This is the head shell of a friendly-looking waiter robot. Guests pat its crown to send it home. Heights are above the neck joint, distances from the neck's axis.
- Neck: a spigot 91.6 mm across and 20 mm high, inside a neck 98 mm across. Pilot holes for two 3.5 mm tapping screws, 10 mm up, 20 degrees either side of straight back.
- Face frame: 98 mm high, centred at 114 mm, wrapping round the front. Its plug, 85 mm high, enters the head and ends 74 mm ahead of the axis. Two 2.2 mm tapping screws hold it, one each side, 68 mm ahead. They end in ABS blocks, 10 mm across and 9 mm long, bonded behind the head's wall.
- Lamps: one each side, facing sideways, 22 mm ahead, 110 mm up, seated 97.5 mm from the centre. Bodies 55.7 mm across.
- A touch sensor sits inside the crown and must work through the wall.
- 300 a year, white, often knocked.

A closed, rounded shell in a few hundred a year suits rotational moulding, which gives the whole head without a seam. I use PA6 with a 3 mm wall. It stands knocks, holds paint over a primer, and as an insulator lets the sensor feel a hand on the crown.

The head is 224 mm high and about 217 mm from front to back. Its sides are flattened at 97.5 mm from the centre, where a 56 mm hole takes each lamp. The face opening is routed out, 86 mm high. It ends about 5 mm ahead of the frame's screws, so they bite into solid wall, in 1.7 mm pilot holes, and go on into the blocks behind it, as 3 mm of wall alone is little grip for them.

The inside of such a moulding strays by about half a millimetre, so I don't trust it for the neck. It's milled to 93 mm, 21 mm deep. That leaves 0.7 mm of play all round the spigot for its own shrinkage. Two countersunk holes at the back take the neck screws, out of the guest's sight.

The model, in FreeCAD:

```python
"""Head. It faces -x. Heights run from the floor, with the neck joint at z = 1296; the neck's axis stands at x = 3."""

import math
import FreeCAD as App
import Part
from FreeCAD import Vector

SIDES = (-1, 1)  # left, right
WALL = 3
NECK_X, NECK_Z, NECK_R, SPIGOT_H = 3, 1296, 49, 20
HEAD = [(1286, NECK_X - NECK_R, NECK_X + NECK_R, NECK_R, NECK_X, 2, 2), (NECK_Z, NECK_X - NECK_R, NECK_X + NECK_R, NECK_R, NECK_X, 2, 2),
        (1305, -47, 52, NECK_R, 3, 2, 2), (1313, -55, 52, 50, 0, 2, 2), (1319, -73, 52, 53, -7, 2, 2), (1328, -91, 52, 61, -15, 2, 2), (1345, -105, 56, 77, -21, 2.1, 2),
        (1364, -114, 73, 91, -21, 2.1, 2), (1392, -121, 89, 101, -19, 2.1, 2), (1422, -123, 94, 101, -19, 2.1, 2), (1451, -119, 89, 93, -17, 2.1, 2),
        (1477, -104, 76, 78, -14, 2, 2), (1501, -71, 54, 55, -8, 2, 2), (1515, -36, 26, 29, -5, 2, 2), (1520, -8, 0, 4, -4, 2, 2)]
FACE_X = -60
FACE_Z = 1410
FACE_H = 98
FACE_LEAN = 7
FACE_R = 11
FACE_PROUD = 1.5
FACE_END = 4
FACE_SCREW_X = -65
FACE_LEDGE = 6
LAMP_X = -19
LAMP_Z = 1406
LAMP_Y = 97.5
LAMP_HOLE = 56
SIZING = 0.5
NECK_BORE_R = NECK_R - WALL + SIZING
NECK_BORE_L = SPIGOT_H + 1
NECK_SCREW_ANGLES = (-20, 20)
SHELL_CLEAR = 3.8
SHELL_SINK = 7
SMALL_PILOT = 1.7


def faired(rows):
    """A smooth curve through the rows: a function from 0..1 to a row."""
    steps = [math.hypot(b[0] - a[0], max(abs(v - u) for u, v in zip(a[1:4], b[1:4]))) for a, b in zip(rows, rows[1:])]
    rates = [[(v - u) / h for u, v in zip(a, b)] for a, b, h in zip(rows, rows[1:], steps)]
    slopes = [*rates, rates[-1]]
    for k in [*range(1, len(steps))] * 20:
        g, h = steps[k - 1], steps[k]
        slopes[k] = [(h * (3 * p - a) + g * (3 * q - b)) / (2 * (g + h)) if p or q else 0 for p, q, a, b in zip(rates[k - 1], rates[k], slopes[k - 1], slopes[k + 1])]

    def row(v):
        s, k = v * sum(steps), 0
        while k < len(steps) - 1 and s > steps[k]:
            s, k = s - steps[k], k + 1
        t, h = s / steps[k], steps[k]
        return [(1 + 2 * t) * (1 - t) ** 2 * a + t * (1 - t) ** 2 * h * p + t * t * (3 - 2 * t) * b + t * t * (t - 1) * h * q
                for a, b, p, q in zip(rows[k], rows[k + 1], slopes[k], slopes[k + 1])]
    return row


def sculpted(rows, depth=0.0, rings=48, spokes=32):
    """The body lofted along z through the rows, or the one that lies depth under its surface."""
    row = faired(rows)

    def point(turn, v):
        z, front, back, half, widest, *fullness = row(v)
        c, s = math.cos(turn), math.sin(turn)
        n = fullness[c > 0]
        r = (abs(c) ** n + abs(s) ** n) ** (-1 / n)
        return Vector(widest + r * c * (back - widest if c > 0 else widest - front), r * s * half, z)

    def sunk(turn, v):
        outward = (point(turn + 0.01, v) - point(turn - 0.01, v)).cross(point(turn, v + 0.002) - point(turn, v - 0.002))
        return point(turn, v) - outward.normalize() * depth

    sections = []
    for k in range(rings + 1):
        ring = [sunk(math.tau * i / spokes, k / rings) for i in range(spokes)]
        if k in (0, rings):
            level = sum(q.z for q in ring) / spokes
            ring = [Vector(p.x, p.y, level) for p in ring]
        curve = Part.BSplineCurve()
        curve.interpolate(Points=ring, PeriodicFlag=True, Parameters=[float(i) for i in range(spokes + 1)])
        sections.append(Part.Wire([curve.toShape()]))
    return Part.makeLoft(sections, True, False, False, 8)


def polar(r, angle, z=0.0):
    return Vector(r * math.cos(math.radians(angle)), r * math.sin(math.radians(angle)), z)


def drill(r, depth, at, way):
    """A cutter that reaches depth to either side of a point, along way."""
    return Part.makeCylinder(r, 2 * depth, at - way * depth, way)


def countersink(r, sink_r, depth, at, way):
    """A cutter for a screw with a 90 degree head; way points out of the part."""
    inward = way * -1
    return Part.makeCylinder(r, depth, at, inward).fuse(Part.makeCone(sink_r, 0, sink_r, at, inward))


def face_prism(inset, side=0.0):
    """The face as seen from the side, inset from its edge, and further in at its ends by side."""
    top, back, lean = FACE_H / 2 - inset, FACE_X - inset - side, math.tan(math.radians(FACE_LEAN))
    corners = [(-170, FACE_Z - top), (back - top * lean, FACE_Z - top), (back + top * lean, FACE_Z + top), (-170, FACE_Z + top)]
    points = [Vector(x, -150, z) for x, z in corners]
    prism = Part.Face(Part.makePolygon(points + points[:1])).extrude(Vector(0, 300, 0))
    return prism.makeFillet(FACE_R, [e for e in prism.Edges if e.BoundBox.YLength > 1])


def face_fixings():
    """Where the face's screws enter, and the way out of the skin there."""
    body = sculpted(HEAD, -FACE_PROUD)
    skin = max(body.Faces, key=lambda f: f.Area)
    line = Part.makeLine(Vector(FACE_SCREW_X, -200, FACE_Z), Vector(FACE_SCREW_X, 200, FACE_Z))
    hits = [v.Point for v in line.common(body).Vertexes]
    return [(at, skin.normalAt(*skin.Surface.parameter(at))) for at in hits]


def head_form(depth=0.0, past=0.0):
    """The head with a flat for each lamp, depth under the skin; it runs past its open neck."""
    flats = Part.makeBox(400, 2 * (LAMP_Y - depth), 400, Vector(-200, depth - LAMP_Y, NECK_Z - past))
    return sculpted(HEAD, depth).common(flats)


form, room, opening = head_form(), head_form(WALL, 5), face_prism(FACE_LEDGE, FACE_END)
head = form.cut(room).cut(opening)
head = head.cut(drill(NECK_BORE_R, NECK_BORE_L, Vector(NECK_X, 0, NECK_Z), Vector(0, 0, 1)))
for s in SIDES:
    head = head.cut(drill(LAMP_HOLE / 2, 15, Vector(LAMP_X, s * LAMP_Y, LAMP_Z), Vector(0, s, 0)))
for a in NECK_SCREW_ANGLES:
    at = polar(NECK_R + 1, a, NECK_Z + SPIGOT_H / 2) + Vector(NECK_X, 0, 0)
    head = head.cut(countersink(SHELL_CLEAR / 2, SHELL_SINK / 2 + 1, 7, at, polar(1, a)))
for at, outward in face_fixings():
    head = head.cut(drill(SMALL_PILOT / 2, 8, at, outward))

result = head
Part.show(result)
```
